A control cabinet's door carries a touchscreen, and a cable bundle 7 mm thick runs up the inside of the door beside it. The bundle needs two anchor points for cable ties, 190 mm apart, that survive a 50 N tug and years of door swings. The door skin is steel, 2 mm thick. The screen's socket faces the bundle, with its middle 22 mm behind the skin's outer face, and the wires should run into it without a step. No hole may show on the outside of the door. That makes 80 anchors a year.

With no hole allowed, the anchor is welded on. I use a small bridge of 2 mm DC01 strip, 10 mm wide, laser cut and folded. It is spot welded inside the door by its two feet and powder coated with it.

The height follows from the socket. The bridge is 17 mm over its top, so a 7 mm bundle tied on it has its middle 2 + 17 + 3.5 = 22.5 mm behind the door's outer face, level with the socket.

The opening under the bridge is 28 x 15 mm, enough to thread a tie by hand. At 50 N in the middle, taken as a simple beam of 30 mm, the stress is 50 x 30 / 4 / 6.7 = 56 MPa. The whole saddle is 56 mm long.

The part in build123d (millimetres):

```python
"""Cable saddle. Spot welded inside the control door, for a tie of its harness."""

from build123d import *

BEND_R = 3  # inside; one thickness in thicker sheet
SKIN_T = 2
SADDLE_H = 15


def plane_at(axis, at):
    return {"x": Plane.YZ.offset(at), "y": Plane.XZ.offset(-at), "z": Plane.XY.offset(at)}[axis]


def pull(sketch, axis, start, end, mode):
    extrude(sketch, amount=end - start, dir=tuple(float(axis == a) for a in "xyz"), mode=mode)


def folded(axis, start, end, path, t, r=None, centred=False):
    """Sheet or bar bent along a path. The metal lies to the left of the path, or astride it if centred."""
    r = r or max(t, BEND_R)
    points = [Vector(*p) for p in path]
    ways = [(b - a).normalized() for a, b in zip(points, points[1:])]
    lefts = [Vector(-w.Y, w.X) for w in ways]
    mitres = [lefts[0], *((a + b) / (1 + a.dot(b)) for a, b in zip(lefts, lefts[1:])), lefts[-1]]
    right = [p - m * (t / 2 * centred) for p, m in zip(points, mitres)]
    left = [p + m * t for p, m in zip(right, mitres)]
    with BuildSketch(plane_at(axis, start)) as sketch:
        Polygon(*right, *left[::-1], align=None)
        for k, (a, b) in enumerate(zip(ways, ways[1:]), 1):
            inside, outside = (left[k], right[k]) if a.cross(b).Z > 0 else (right[k], left[k])
            fillet(sketch.vertices().sort_by_distance(inside)[0], r)
            fillet(sketch.vertices().sort_by_distance(outside)[0], r + t)
    pull(sketch.sketch, axis, start, end, Mode.ADD)


def about(size, middle=0):
    return middle - size / 2, middle + size / 2


with BuildPart() as saddle:
    folded("x", *about(10), [(0, 28), (0, 14), (SADDLE_H, 14), (SADDLE_H, -14), (0, -14), (0, -28)], SKIN_T)

result = saddle.part
```
